Two fingers are needed for a robot gripper that picks up chess pieces and other things up to 40 mm across and 100 g. Both sides should use the same part.

Each finger hangs on two parallel links and stays parallel as they swing between 19° and 85° from the tool's axis. Put the origin at the front pivot, x toward the fingertip, y away from the other finger. The second pivot is at (-22, 9). Both take M3 screws, 22 mm long, with lock nuts. The links are 9 mm thick and 7 mm wide, with 10 mm round eyes. When shut, the gripper's middle plane lies at y = -20, and a 2 mm rubber pad goes on the gripping side. At stall the servo presses with 27 N on a 40 mm object, at worst at the very tip. The tip should reach at least 50 mm past the front pivot.

The finger is a fork at the back and a blade in front, printed in PETG. It lies on its gripping face in the printer, so the layers run along the blade and bending doesn't pull them apart.

The fork is 20 mm thick with a 9.6 mm slot, which gives each link 0.3 mm of play per side between cheeks of 5.2 mm. The slot opens toward the rear and the inner side, where the links swing.

The blade is 10 mm wide and ends at x = 58. Its flat face at y = -18 leaves exactly the pad's 2 mm. It is 6 mm deep at the tip and grows toward the fork. With 27 N at the tip the stress peaks about 16 mm back, where it is 12 mm deep: 27 × 16 × 6 / (10 × 12²) = 1.8 MPa.

Both cheeks have hexagon pockets that take either a nut or a screw head, so the same finger turned over serves the other side.

The part in build123d (millimetres):

```python
"""Finger."""

from build123d import *

GEAR_AT = (50, 17)
LINK_AT = (72, 8)
LINK_HALF = 4.5
PLAY = 0.3
HEEL = (GEAR_AT[0] - LINK_AT[0], GEAR_AT[1] - LINK_AT[1])             # a finger's second pivot, from its first
KNUCKLE = [(8, -18), (11, -18), (15, -8), (15, 8), (-17, 23), (-28, 11), (-28, 2.5)]
BLADE = [(10, -18), (58, -18), (58, -12), (15, 4), (10, 4)]
KNUCKLE_CREST, KNUCKLE_BEVEL, KNUCKLE_SLOPE = 22, 4, 4
LINK_SLOT = [(6.5, -20), (6.5, 5), (-17, 14.7), (-27, 24), (-32, 24), (-32, -20)]
KNUCKLE_HALF = 10
BLADE_HALF = 5


def peg(d, z0, z1, mode=Mode.ADD):
    with Locations((0, 0, (z0 + z1) / 2)):
        Cylinder(d / 2, abs(z1 - z0), mode=mode)


def bore(d, z0, z1):
    peg(d, z0, z1, Mode.SUBTRACT)


def block(x0, x1, y0, y1, z0, z1, mode=Mode.ADD):
    with Locations(((x0 + x1) / 2, (y0 + y1) / 2, (z0 + z1) / 2)):
        Box(abs(x1 - x0), abs(y1 - y0), abs(z1 - z0), mode=mode)


def pocket(*corners):
    block(*corners, Mode.SUBTRACT)


def prism(sketch, z0, z1, at=Location(), mode=Mode.ADD):
    """A sketch in XY, raised from z0 to z1."""
    extrude(at * Pos(0, 0, z0) * sketch, amount=z1 - z0, dir=Plane(at).z_dir, mode=mode)


def polygon(points, radius=0):
    with BuildSketch() as sketch:
        Polygon(*points, align=None)
        if radius:
            fillet(sketch.vertices(), radius)
    return sketch.sketch


UPRIGHT = Rot(90, 0, 0)      # stands a sketch up: its y becomes z

with BuildPart() as finger:
    with BuildSketch() as knuckle:
        Polygon(*KNUCKLE, align=None)
        fillet(knuckle.vertices().group_by(Axis.X)[0], 5)
    extrude(amount=KNUCKLE_HALF, both=True)
    outer_face = finger.faces().sort_by_distance((5, 30, 0))[0]
    chamfer(outer_face.edges().filter_by(Axis.Z, reverse=True), KNUCKLE_BEVEL)
    pocket(-30, 0, KNUCKLE_CREST, 30, -KNUCKLE_HALF, KNUCKLE_HALF)
    front = KNUCKLE[2][0]
    for way in (1, -1):      # its cheeks slope down to the blade
        slope = [(front, way * BLADE_HALF), (front, way * KNUCKLE_HALF), (front - KNUCKLE_SLOPE, way * KNUCKLE_HALF)]
        prism(polygon(slope[::way]), -30, 30, UPRIGHT, Mode.SUBTRACT)
    prism(polygon(BLADE), -BLADE_HALF, BLADE_HALF)
    prism(polygon(LINK_SLOT), -LINK_HALF - PLAY, LINK_HALF + PLAY, mode=Mode.SUBTRACT)
    with Locations((0, 0), HEEL):
        bore(3.3, -KNUCKLE_HALF, KNUCKLE_HALF)
    with BuildSketch(Plane.XY.offset(-KNUCKLE_HALF), Plane.XY.offset(KNUCKLE_HALF - 1.5)):      # either face takes heads or nuts
        with Locations((0, 0), HEEL):
            RegularPolygon(2.95, 6, major_radius=False, rotation=30)
    extrude(amount=1.5, mode=Mode.SUBTRACT)
    with Locations((0, 0), HEEL):      # under a round mouth
        for way in (1, -1):
            bore(7, way * KNUCKLE_HALF, way * (KNUCKLE_HALF - 0.4))

result = finger.part
```
